- Needed: 120,000 a year, twelve to a servo motor.
- Carries one coil of 80 turns of 0.6 mm wire, wound in layers before it is pushed onto its stator tooth, and insulates it from the core on a 230 V drive.
- Tooth: 7.4 mm wide, 76.5 mm long; shoe face 27.6 mm from the motor's axis, yoke face at 39.3 mm.
- A slot wedge takes 0.5 mm in front of the yoke, and 0.5 mm between neighbouring coils; teeth stand 30 degrees apart.
- A ring-shaped circuit board, 55 mm inside, has to be carried 13 mm past one end of the stack.
- At the other end the next part is 10 mm away.
- Windings reach 150 °C, and are potted in epoxy.

Every tenth of a millimetre of wall is taken from the copper, so the tube's long walls are only 0.80 to 0.85 mm thick. PPS with 40 % glass fills such walls, insulates, and stands 150 °C. Injection moulding suits the number and the shape.

The window is 7.5 x 77 mm, with 0.5 degrees of draft from its middle to both sides, where the mould halves meet. At the tooth's ends the saddles are 2 mm thick with 2 mm corners, so the wire isn't bent sharply.

Two flanges, just under 1 mm thick, cover shoe and yoke. Between them are 9.3 mm for the wire. The outer one is wider, as the slot is there. On the side toward the motor's axis both stop 0.3 mm short of the slot's middle, which leaves room for the wedge. That gives about 37 mm² a side, where 80 wires, 0.65 mm thick with their enamel, take 34 packed square, so the layers have to lie neatly. The flanges run 7.6 mm past the stack to guard the end turns.

The inner flange goes on as a post, 6 mm wide and 13 mm high, and twelve of these carry the board.

The part in build123d (millimetres):

```python
"""Coil former. It sits on the tooth that lies on +x; the stack's middle is z = 0. Its flanges cover shoe and yoke, and the inner one runs on as a post."""

import math
from build123d import *

TEETH = 12
SHEET_T, SHEETS = 0.5, 153  # the stacks are built to height, within one sheet
STACK_L = SHEET_T * SHEETS
TOOTH_W, SHOE, YOKE = 7.4, 27.6, 39.3  # shoe and yoke: from the axis along a tooth
FORMER_T, FORMER_PLAY, FORMER_END_PLAY, FORMER_DRAFT, SADDLE_H, SADDLE_R = 0.8, 0.05, 0.25, 0.6, 2.25, 2
COIL_FROM = 28.5
COIL_TO = 37.8
COIL_HEAD = 7.6
COIL_GAP = 0.3
WEDGE_T = 0.5
FORMER_BACK = YOKE - WEDGE_T - 0.05
POST_W, POST_H = 6, 13  # the formers carry the board


def rise(length, angle):
    return length * math.tan(math.radians(angle))


def outline(corners, plane=Plane.XY):
    """A sketch through corners (x, y), or (x, y, radius) where they are rounded."""
    with BuildSketch(plane) as sketch:
        with BuildLine():
            Polyline([corner[:2] for corner in corners], close=True)
        make_face()
        for x, y, radius in (corner for corner in corners if len(corner) > 2):
            fillet(sketch.vertices().sort_by_distance((x, y, 0))[0], radius)
    return sketch.sketch


HALF_PITCH = 180 / TEETH


def slot_edge(along, gap=0):
    """How far across a tooth the middle of the slot lies, less a gap."""
    return rise(along, HALF_PITCH) - gap


def both_flanks(side):
    """A closed outline from its half below the x axis."""
    return [*side, *[(x, -y, *rest) for x, y, *rest in reversed(side) if y]]


WINDING_L = STACK_L + 2 * COIL_HEAD
TUBE = (TOOTH_W + 2 * (2 * FORMER_PLAY + FORMER_T), STACK_L + 2 * SADDLE_H, SADDLE_R)  # what the wire is wound on: width, length, corner
FORMER_MIDDLE = (SHOE + FORMER_BACK) / 2


def flange_outline(back, face, half):
    """A former's flange in plan: flat at its back, and with draft on the face toward the coil."""
    edge = face - math.copysign(rise(half, FORMER_DRAFT), face - back)
    return outline(both_flanks([(back, -half), (edge, -half), (face, 0)]))


with BuildPart() as former:
    extrude(flange_outline(SHOE, COIL_FROM, slot_edge(SHOE, COIL_GAP)), WINDING_L / 2, both=True)
    extrude(flange_outline(FORMER_BACK, COIL_TO, slot_edge(COIL_TO, COIL_GAP)), WINDING_L / 2, both=True)
    extrude(flange_outline(SHOE, COIL_FROM, POST_W / 2), STACK_L / 2 + POST_H, dir=(0, 0, 1))
    with BuildSketch(Plane.YZ.offset(SHOE)):
        RectangleRounded(*TUBE)
    extrude(amount=FORMER_BACK - SHOE)
    with BuildSketch(Plane.YZ.offset(FORMER_MIDDLE)):
        Rectangle(TOOTH_W + 2 * FORMER_PLAY, STACK_L + 2 * FORMER_END_PLAY)
    extrude(amount=FORMER_BACK - FORMER_MIDDLE, both=True, taper=-0.5, mode=Mode.SUBTRACT)

result = former.part
```
